A rover's lid is a 1.21 mm aluminium sheet of 614 x 1,006 mm, with a solar laminate on top. It must insulate the electronics below, and must not flex when someone leans on it with 200 N, as that could crack the cells. Design the layer between the lid and a 0.3 mm aluminium liner.

From the lid's centre, x across and y along:
- The hull's opening, through which this layer hangs, is 550 x 942.
- Two aerials sit on the lid at y ±435. Under each, four M4 screw heads of 7 mm lie on a 48 mm circle at 45 degrees, round a 30 mm cable hole. All must stay reachable.
- The laminate's 20 mm lead-out comes through at x 200, y -100.
- Lid, layer and liner may reach 30 mm down.

Outside it is -40 °C. One a year.

Bonded between the two sheets, a rigid closed-cell foam makes a sandwich, so one layer both insulates and stiffens. At 20 mm thick, the skins work 20.8 mm apart. Their bending stiffness is 0.24 x 20.8² = 104 mm⁴ per mm of width times the modulus, against 0.15 for the bare lid: about 700 times, less what the foam gives in shear. The whole stack is 21.5 mm deep.

With 0.035 W/m·K the foam loses some 0.9 W/K over its half square metre.

The outline is 544 x 936 mm, 3 mm clear of the hull's opening on every side, so that the lid drops in easily. Its corners have an 8 mm radius.

Square windows of 48 mm leave the aerials' screws and leads open from below. A 24 mm hole passes the lead-out with 2 mm round it. All of this is routed flat from sheet with a 6 mm cutter, which fits the windows' 4 mm corners. A laser would char or ignite foam this thick, and the fumes can be toxic.

CAD program (build123d, mm):

```python
"""Lid foam."""

from build123d import *

FOAM_T = 20
PUCK_Y = 435
LID_CORE, PUCK_WINDOW = (544, 936), 48  # lid, rigid foam and liner are bonded into a sandwich
JUNCTION_HOLE = 24
TOP_JUNCTION = (200, -100)


def discs(places, d, plane=Plane.XY):
    with BuildSketch(plane) as sketch:
        with Locations(*places):
            Circle(d / 2)
    return sketch.sketch


def pierce(places, d, plane=Plane.XY, reach=10):
    """Through holes in the sheet that lies at the plane."""
    extrude(discs(places, d, plane), amount=reach, both=True, mode=Mode.SUBTRACT)


def block(w, l, z0, z1, places=((0, 0),), r=0, mode=Mode.ADD):
    with BuildSketch(Plane.XY.offset(z0)) as sketch:
        with Locations(*places):
            RectangleRounded(w, l, r) if r else Rectangle(w, l)
    extrude(sketch.sketch, amount=z1 - z0, mode=mode)


t = FOAM_T

with BuildPart() as part:
    block(*LID_CORE, 0, t, r=8)
    block(PUCK_WINDOW, PUCK_WINDOW, 0, t, [(0, -PUCK_Y), (0, PUCK_Y)], r=4, mode=Mode.SUBTRACT)
    pierce([TOP_JUNCTION], JUNCTION_HOLE, reach=t)

result = part.part
```
